We need 50,000 top covers a year for a 12 kg·cm model servo; each closes the gear space against dust, supports the upper shaft bearing and pin ends, and mounts the servo. From the centre of the top face of the frame's deck, it locates on that 38.8×18.5 mm deck, its rim just above a sleeve that ends at −1.1, and takes 1.8 mm screws reaching +5.8 at (±17.6, ±7.45), a 10×2.5 bearing topping at +10.7 on (−11.5, 0) under 147 N, and 1.5 mm pins ending near +10.7 at (5.05, 3.79), (3.78, −3.45), (−2.52, −3.46) and (−2.70, 3.29), within 0.04, over gears topping at +9.1, +9.0, +7.7 and +8.05 with 10 to 10.6 mm wheels, and over a motor platform 17.6 mm wide, from x = 0.1 to 15.3, topping at +5.5, with the 17 mm motor standing out of its end to x = 18.4, up to +3.8, and the motor's pinion at (9.9, 0) topping at +8.05. The mounting face is at +2.4, with 4.5 mm holes on 48.6×10 round a 41×20.5 opening; the horn turns from +13.2, and a shaft lug of 6.1 mm radius, +3.9 to +7.8 on top of a 14.5 mm wheel, must stop 95° either side of −x under 213 N.

Ears, bearing tower, screw bosses and stops all join one shell, so I mould it in PA6-GF30. The 0.04 mm zone then needs the register, bearing seat, pin sockets and thrust faces milled in one set-up.

Walls are 1.05 mm and the roof 1.3 mm. A hump rises over the gears, and inside it a 1.0 mm wall surrounds the bearing. The ears are 2.6 mm thick, with a gusset on each, and their holes open outwards.

Sockets of 1.51 mm hold the pins closely. The second wheel reaches to 1.3 mm from the third pin's axis, so that pin's socket starts above the wheel, and a part-round pad beside it reaches down to the third gear. Stop blocks tie into roof and wall; the lug overlaps them by about 0.95 mm radially and 3.5 mm in height, which gives 64 MPa at stall. The screws form their thread in 1.5 mm pilots.

The part in CadQuery (millimetres):

```python
"""Top cover. Its origin is 17.4 below the brief's datum, the centre of the deck's top face; the axes run the same way."""

import cadquery as cq
from math import acos, atan2, cos, degrees, dist, radians, sin, tan


class Gear:
    def __init__(self, module, teeth, shift, tip_d):
        self.module, self.teeth, self.shift, self.tip_d = module, teeth, shift, tip_d


case_l, case_w, case_r = 40.5, 20.2, 0.5
wall, draft_angle = 1.0, 0.6
register_slip = 0.02
lead_in = 0.3
seam = 0.1  # gap between the cover's rim and the sleeve below, so that the screws clamp the cover to the deck
sleeve_top_z = 16.3
screw_pitch, screw_hole_d = (35.2, 14.9), 2.0
case_screw_l = 22
screw_pilot_d, screw_boss_d = 1.5, 3.7
head_seat_z = 1.2
deck_l, deck_w, deck_r, deck_z = 38.8, 18.5, 1.5, 17.4
motor_at = (9.9, 0)
motor_top_z = 21.2
pinions = {
    0: Gear(0.3, 9, 0.45, 3.5),  # on the motor
    1: Gear(0.3, 17, 0.3, 5.85),
    2: Gear(0.3, 10, 0.45, 3.8),
    3: Gear(0.3, 11, 0.4, 4.1),
    4: Gear(0.4, 12, 0.35, 5.85),
}
wheels = {
    1: Gear(0.3, 32, -0.45, 9.95),
    2: Gear(0.3, 32, -0.3, 10.0),
    3: Gear(0.3, 32, -0.45, 9.95),
    4: Gear(0.3, 34, -0.4, 10.55),
    5: Gear(0.4, 35, -0.35, 14.5),  # on the output
}
gear_1_angle, gear_2_angle, gear_4_angle = 142, 260, 20.5  # as seen from the motor, from gear 1 and from the output
pinion_z = {0: (22.75, 25.45), 1: (23.9, 26.5), 2: (23.6, 26.4), 3: (18.2, 25.1), 4: (17.6, 25.45)}
wheel_z = {1: (23.9, 24.8), 2: (25.4, 26.4), 3: (23.9, 25.1), 4: (21.6, 23.6), 5: (17.6, 21.3)}
gear_chamfer = 0.1
socket_play = 0.01
end_float = 0.1
pin_d, pin_boss_d = 1.5, 3.8
pin_l = {1: 6.8, 2: 6.8, 3: 13.8, 4: 13.8}  # DIN 5402
pin_z = {1: motor_top_z, 2: motor_top_z, 3: 14.3, 4: 14.3}
pin_float = 0.15
output_at = (-11.5, 0)
bearing_d = 10
bearing_w = 2.5
upper_bearing_z = 25.6
relief_d, relief_h = 8.6, 0.2  # a shoulder touches one ring only
stop_t = 1.6
stop_block_t = 3.2
stop_gap = 0.4
travel, overtravel = 180, 5
shoulder_z, crest_x, crest_z, crest_r = 26.2, -9.5, 28.45, 25
top_z, hump_w, hump_lean = 29.0, 17.0, 12
hump_end_x, ramp_angle = 13.0, 33.5
wedge_x, wedge_z, nose_r = -19.4, 27.4, 8.4
cover_wall, roof_t = 1.05, 1.3
third_boss_z, third_pad_x = 26.75, 0.9  # the third pin's socket begins above the second wheel; a pad beside it reaches down to the gear
label_x, label_l, label_w, label_depth = 5.3, 10.6, 13.4, 0.25
dimple_x, dimple_d = 4.3, 2.0
tower_d, tower_z, collar_d, collar_z, shaft_hole_d = 12.8, 29.5, 8.6, 30.3, 6.3
ear_span, ear_z, ear_t = 55.6, 19.8, 2.6
mount_pitch, mount_hole_d, mount_slot_w = (48.6, 10), 4.5, 2.6  # the mount of a standard-size servo
gusset_l, gusset_h, gusset_t = 3.2, 1.9, 0.8
ear_blend, hump_round = 0.4, 0.3


def polar(start, length, angle):
    return (start[0] + length * cos(radians(angle)), start[1] + length * sin(radians(angle)))


def heading(a, b):
    return degrees(atan2(b[1] - a[1], b[0] - a[0]))


def apex(a, from_a, b, from_b):
    """The point at these distances from a and b, to the left of the line from a to b."""
    span = dist(a, b)
    return polar(a, from_a, heading(a, b) + degrees(acos((from_a**2 + span**2 - from_b**2) / (2 * from_a * span))))


def centres(n):
    """From the axis of pinion n to that of the wheel it drives."""
    return pinions[n].module * (pinions[n].teeth + wheels[n + 1].teeth) / 2


def level(z, at=(0, 0)):
    return cq.Workplane("XY", origin=(at[0], at[1], z))


def cone(at, z, low_r, high_r, height):
    """An upright cone that stands on z."""
    return cq.Workplane(obj=cq.Solid.makeCone(low_r, high_r, height, cq.Vector(at[0], at[1], z)))


slope = tan(radians(draft_angle))
rim_z = sleeve_top_z + seam
screws_at = [(sx * screw_pitch[0] / 2, sy * screw_pitch[1] / 2) for sx in (-1, 1) for sy in (-1, 1)]
axis_at = {0: motor_at, 1: polar(motor_at, centres(0), gear_1_angle), 4: polar(output_at, centres(4), gear_4_angle), 5: output_at}
axis_at[2] = polar(axis_at[1], centres(1), gear_2_angle)
axis_at[3] = apex(axis_at[2], centres(2), axis_at[4], centres(3))
socket_z = {n: (third_boss_z if n == 3 else pinion_z[n][1] + end_float, pin_z[n] + pin_l[n] + pin_float) for n in pin_z}  # in the top cover
stop_angle = 180 - travel / 2 - overtravel


def between_sides(y):
    """All that lies between the drafted long sides, which are y from the middle at the rim."""
    high = top_z - rim_z
    return (
        cq.Workplane("YZ", origin=(-ear_span, 0, 0))
        .polyline([(-y, rim_z), (y, rim_z), (y - high * slope, top_z), (high * slope - y, top_z)])
        .close()
        .extrude(2 * ear_span)
    )


def cover_block(inset):
    """The top cover's box with its arched shoulders, so far inside the skin."""
    x, y = case_l / 2 - inset, case_w / 2 - inset
    foot_x = x + (ear_z - rim_z) * slope * (1 if inset else -1)  # outside, the draft turns at the ears
    head_x = x - (shoulder_z - ear_z) * slope
    knee = [] if inset else [(x, ear_z)]
    right = [(foot_x, rim_z), *knee, (head_x, shoulder_z - inset)]
    return (
        cq.Workplane("XZ", origin=(0, case_w, 0))
        .polyline([*right, (crest_x, crest_z - inset), *[(-px, pz) for px, pz in reversed(right)]])
        .close()
        .extrude(2 * case_w)
        .edges(">Z")
        .fillet(crest_r)
        .intersect(between_sides(y))
        .edges()
        .filter(lambda e: abs(e.tangentAt(0.5).z) > 0.99)
        .fillet(case_r)
    )


def cover_hump(inset):
    """The hump over the gears: a ramp at the +x end, a wedge at the -x end."""
    top, foot = top_z - inset, shoulder_z - inset - 0.2
    half, end = hump_w / 2 - inset, hump_end_x - inset / 3
    spread, ramp = (top - foot) * tan(radians(hump_lean)), (top - foot) / tan(radians(ramp_angle))
    across = (
        cq.Workplane("YZ", origin=(-case_l, 0, 0))
        .polyline([(-half - spread, foot), (half + spread, foot), (half, top), (-half, top)])
        .close()
        .extrude(2 * case_l)
    )
    hump = (
        cq.Workplane("XZ", origin=(0, case_w, 0))
        .polyline([(wedge_x + inset - 0.2, foot), (end + ramp, foot), (end, top), (crest_x, top), (wedge_x + inset, wedge_z - inset)])
        .close()
        .extrude(2 * case_w)
        .intersect(across)
    )
    if not inset:
        hump = hump.edges().filter(lambda e: e.Center().z > foot + 0.3).fillet(hump_round)
    # round nose about the output
    nose = cone(output_at, foot, nose_r - inset + 0.1, nose_r - inset, top - foot).faces(">Z").edges().fillet(0.4)
    return hump.union(nose)


bearing_top = upper_bearing_z + bearing_w + end_float
cover = cover_block(0).union(cover_hump(0))

# mounting ears
ears = (
    level(ear_z)
    .rect(ear_span, case_w)
    .extrude(ear_t)
    .edges("|Z")
    .fillet(1.5)
    .cut(level(ear_z).rarray(*mount_pitch, 2, 2).circle(mount_hole_d / 2).extrude(ear_t))
    .cut(level(ear_z).rarray(ear_span, mount_pitch[1], 2, 2).rect(ear_span - mount_pitch[0], mount_slot_w).extrude(ear_t))
    .edges("|Z")
    .filter(lambda e: abs(abs(abs(e.Center().y) - mount_pitch[1] / 2) - mount_slot_w / 2) < 0.01)
    .fillet(0.6)
    .cut(level(ear_z).rect(case_l - 2 * case_r - 0.2, 2 * case_w).extrude(ear_t))
    .intersect(between_sides(case_w / 2))
)
cover = cover.union(ears)

# a gusset on each ear
root, face = case_l / 2 - 0.1, ear_z + ear_t
gusset = (
    cq.Workplane("XZ", origin=(0, gusset_t / 2, 0))
    .polyline([(root, face), (root + gusset_l, face), (root, face + gusset_h)])
    .close()
    .extrude(gusset_t)
)
cover = cover.union(gusset).union(gusset.mirror("YZ"))

# each ear blends into the end wall
root = case_l / 2 - ear_t * slope
blend_y = case_w / 2 - case_r - 0.1
blend = (
    cq.Workplane("XZ", origin=(0, blend_y, 0))
    .polyline([(root - 0.2, face - 0.2), (root + ear_blend, face - 0.2), (root + ear_blend, face), (root - 0.2, face + ear_blend + 0.2)])
    .close()
    .extrude(2 * blend_y)
    .cut(
        cq.Workplane("XZ", origin=(0, blend_y, 0))
        .moveTo(root + ear_blend, face + ear_blend)
        .circle(ear_blend + 0.01)
        .extrude(2 * blend_y)
    )
)
cover = cover.union(blend).union(blend.mirror("YZ"))

# bearing tower
cover = cover.union(cone(output_at, top_z, tower_d / 2, tower_d / 2 - 0.2, tower_z - top_z))
cover = cover.union(cone(output_at, top_z, collar_d / 2 + 0.1, collar_d / 2, collar_z - top_z))
far, near = tower_d / 2 - 0.25, collar_d / 2 + 0.1
rib = (
    cq.Workplane("XZ", origin=(output_at[0], output_at[1] + gusset_t / 2, 0))
    .polyline([(-far, tower_z), (far, tower_z), (near, collar_z - 0.1), (-near, collar_z - 0.1)])
    .close()
    .extrude(gusset_t)
)
for angle in (0, 90):
    cover = cover.union(rib.rotate((*output_at, 0), (*output_at, 1), angle))

# label recess, with a dimple
cover = cover.cut(level(top_z - label_depth, (label_x, 0)).rect(label_l, label_w).extrude(label_depth).edges("|Z").fillet(0.8))
cover = cover.cut(cone((dimple_x, 0), top_z - 2 * label_depth, dimple_d / 2 - 0.2, dimple_d / 2, label_depth))

# the room inside, less all that stands in it
room = cover_block(cover_wall).union(cover_hump(roof_t))
# room for the second wheel under the shoulder
room = room.union(level(wheel_z[2][0], axis_at[2]).circle(wheels[2].tip_d / 2 + 0.25).extrude(third_boss_z - wheel_z[2][0]))

# screw bosses, run into the corners
boss_w, boss_h = screw_boss_d + 4.2, top_z - deck_z
boss_draft = boss_h * slope
boss_foot = cq.Sketch().rect(boss_w - 2 * boss_draft, boss_w - 2 * boss_draft).vertices().fillet(screw_boss_d / 2 - boss_draft)
boss_head = cq.Sketch().rect(boss_w, boss_w).vertices().fillet(screw_boss_d / 2)
boss = cq.Workplane("XY").placeSketch(boss_foot, boss_head.moved(cq.Location(cq.Vector(0, 0, boss_h)))).loft()
for x, y in screws_at:
    room = room.cut(boss.translate((x * (1 + 2 / abs(x)), y * (1 + 2 / abs(y)), deck_z)))

room = room.cut(level(upper_bearing_z, output_at).circle(bearing_d / 2 + wall).extrude(top_z))
for n in pin_z:
    high = top_z - pinion_z[n][1]
    room = room.cut(cone(axis_at[n], socket_z[n][0], pin_boss_d / 2, pin_boss_d / 2 + high * slope, high))

# the third gear's thrust pad, on the side away from the second wheel
pad_z, pad_h = pinion_z[3][1] + end_float, third_boss_z - pinion_z[3][1]
pad = (
    level(pad_z, axis_at[3])
    .circle(pin_boss_d / 2 - 0.05)
    .extrude(pad_h)
    .intersect(level(pad_z, axis_at[3]).moveTo(-third_pad_x - pin_boss_d / 2, 0).rect(pin_boss_d, pin_boss_d).extrude(pad_h))
)
room = room.cut(pad)

# stop blocks, tied to roof and wall and clear of the nearest wheel
stop_z, stop_h = wheel_z[5][1] + stop_gap, top_z - wheel_z[5][1]
stop_draft = stop_h * slope
for side, n in ((-1, 3), (1, 4)):
    at = polar(polar(output_at, bearing_d / 2 + 2.5, side * stop_angle), (stop_t + stop_block_t) / 2, side * (stop_angle - 90))
    clear_r = wheels[n].tip_d / 2 + stop_gap
    stop = (
        cq.Workplane("XY")
        .rect(6, stop_block_t)
        .workplane(offset=stop_h)
        .rect(6 + 2 * stop_draft, stop_block_t + 2 * stop_draft)
        .loft()
        .rotate((0, 0, 0), (0, 0, 1), side * stop_angle)
        .translate((*at, stop_z))
        .cut(cone(axis_at[n], stop_z, clear_r, clear_r - stop_draft, stop_h))
    )
    room = room.cut(stop)
cover = cover.cut(room)

# the rim pilots on the deck
cover = cover.cut(
    level(rim_z)
    .rect(deck_l + 2 * register_slip, deck_w + 2 * register_slip)
    .extrude(deck_z - rim_z)
    .edges("|Z")
    .fillet(deck_r + register_slip)
)

# seat of the upper bearing
seat = bearing_d / 2
cover = cover.cut(
    cq.Workplane("XZ", origin=(*output_at, 0))
    .polyline([
        (0, wheel_z[5][1]), (seat + 0.15, wheel_z[5][1]), (seat + 0.1, upper_bearing_z - 0.1), (seat + 0.1, upper_bearing_z),
        (seat, upper_bearing_z + lead_in), (seat, bearing_top), (relief_d / 2, bearing_top), (relief_d / 2, bearing_top + relief_h),
        (shaft_hole_d / 2, bearing_top + relief_h), (shaft_hole_d / 2, collar_z), (0, collar_z),
    ])
    .close()
    .revolve(360, (0, 0, 0), (0, 1, 0))
)

for n, (mouth, floor) in socket_z.items():
    cover = cover.cut(level(mouth, axis_at[n]).circle((pin_d + socket_play) / 2).extrude(floor - mouth))
    cover = cover.cut(cone(axis_at[n], mouth, pin_d / 2 + gear_chamfer, pin_d / 2, gear_chamfer))
for at in screws_at:
    cover = cover.cut(level(deck_z, at).circle(screw_pilot_d / 2).extrude(head_seat_z + case_screw_l + 1 - deck_z))
    cover = cover.cut(cone(at, deck_z, screw_hole_d / 2, screw_pilot_d / 2, 0.5))

result = cover
```
